Each rotor of a spraying drone hangs on one shaft, which turns with the propeller. We need 4,800 a year.

Heights are measured downward from the propeller's seat on top of the rotor bell:

- Bell: die-cast aluminium, bore 20.00 mm from 0 to 27 mm; it pulls upward with 500 N. Motor torque goes from bell to propeller directly.
- Propeller plate: 6 mm thick, lying on the seat, with a 24.2 mm hole to be centred.
- Two 6003 bearings (17 x 35 x 10) at 28 to 38 and 62 to 72 mm, with a spacer between their inner rings.
- An M8 x 16 screw with a 2 mm washer comes from below and must clamp both inner rings.
- Up to 2,800 rpm, in spray and dust. Keep it light.

Thrust tries to pull the bell off upward, so the shaft has a head on top, 24 mm across and 4 mm high, and the bell bears against its underside. The same head stands in the propeller plate's hole and centres it.

Below it, a 20.06 mm seat presses into the 20.00 mm bore. The step down to 17 mm lies at 28 mm and is the stop for the upper bearing. The shaft ends 0.5 mm short of the lower bearing's face, so screw and washer pull on the inner rings and not on the shaft.

It is turned from 420 stainless, which resists the spray and can be hardened and tempered. Bearing and press seats are then ground in one set-up, so that they run true to each other. The M8 hole is threaded for 17 mm and drilled on to 64 mm to save weight.

The part in build123d (millimetres):

```python
"""Motor shaft. Z points up; the propeller's seat, from which the brief measures downward, lies at z = 106."""

from math import radians, tan
from build123d import *

Z = Vector(0, 0, 1)
PITCH = {3: 0.5, 4: 0.7, 5: 0.8, 6: 1.0, 8: 1.25, 10: 1.5}  # ISO metric coarse
LEAD_IN = 0.5
HUB_Z = 106
SHAFT_D = 17
BEARING_W = 10
BEARINGS_Z = (34, 68)
SHAFT_SEAT_D = 20
SHAFT_HEAD_D = 24


def outline(points, plane=Plane.XY):
    """A polygon on a plane; a third number rounds that corner."""
    area = sum(a[0] * b[1] - a[1] * b[0] for a, b in zip(points, [*points[1:], points[0]]))
    with BuildSketch(plane) as sketch:
        Polygon(*[p[:2] for p in (points if area > 0 else points[::-1])], align=None)
        for x, y, radius in (p for p in points if len(p) > 2):
            fillet(sketch.vertices().sort_by_distance((x, y, 0))[0], radius)
    return sketch.sketch


def turned(profile, mode=Mode.ADD):
    """Revolves corners (radius, z) about Z."""
    revolve(outline(profile, Plane.XZ), Axis.Z, mode=mode)


def drilled(at, along, d, depth, **more):
    """A drilled hole; depth is that of its full diameter."""
    return {"at": tuple(Vector(at)), "along": tuple(Vector(along).normalized()), "d": d, "depth": depth, **more}


def tapped(at, along, size, depth):
    """A tapped hole, drilled three pitches deeper than its thread."""
    return drilled(at, along, round(size - PITCH[size] + 0.01, 1), depth + 3 * PITCH[size], tap=size, tap_depth=depth)


def bore(holes):
    """Cuts drilled, reamed, bored and tapped holes, each with its drill's point."""
    cutters = []
    for hole in holes:
        r, depth = hole.get("ream", hole.get("bore", hole["d"])) / 2, hole["depth"]
        mouth = [(hole["tap"] / 2, -1), (hole["tap"] / 2, hole["tap_depth"]), (r, hole["tap_depth"])] if "tap" in hole else [(r, -1)]
        face = outline([(0, -1), *mouth, (r, depth), (0, depth + r * tan(radians(31)))], Plane.XZ).face()
        cutters.append(Plane(hole["at"], z_dir=hole["along"]) * Solid.revolve(face, 360, Axis.Z))
    for cutter in cutters:
        add(cutter, mode=Mode.SUBTRACT)


def solid_of(side):
    """Closes a turned side along its axis."""
    return [(0, side[0][1]), *side, (0, side[-1][1])]


CARRIER_TOP = BEARINGS_Z[1] + BEARING_W
JOURNAL_R, PRESS_R = (SHAFT_D + 0.01) / 2, (SHAFT_SEAT_D + 0.06) / 2  # ground to k5 in the bearings, 17.001 to 17.009, and drawn rounded up; tight in the bell
SHAFT_END = BEARINGS_Z[0] + 0.5  # short of the lower bearing's face, so the screw clamps both inner rings
SHAFT = [(JOURNAL_R - LEAD_IN, SHAFT_END), (JOURNAL_R, SHAFT_END + LEAD_IN), (JOURNAL_R, CARRIER_TOP), (PRESS_R - 0.3, CARRIER_TOP), (PRESS_R, CARRIER_TOP + 1), (PRESS_R, HUB_Z),
         (SHAFT_HEAD_D / 2 - 0.03, HUB_Z), (SHAFT_HEAD_D / 2 - 0.03, HUB_Z + 3.5), (SHAFT_HEAD_D / 2 - 0.5, HUB_Z + 4)]  # the head takes the thrust and centres the propeller
SHAFT_HOLE = {**tapped((0, 0, SHAFT_END), Z, 8, 17), "depth": 64}  # drilled on, to lighten it

with BuildPart() as shaft:
    turned(solid_of(SHAFT))
    bore([SHAFT_HOLE])

result = shaft.part
```
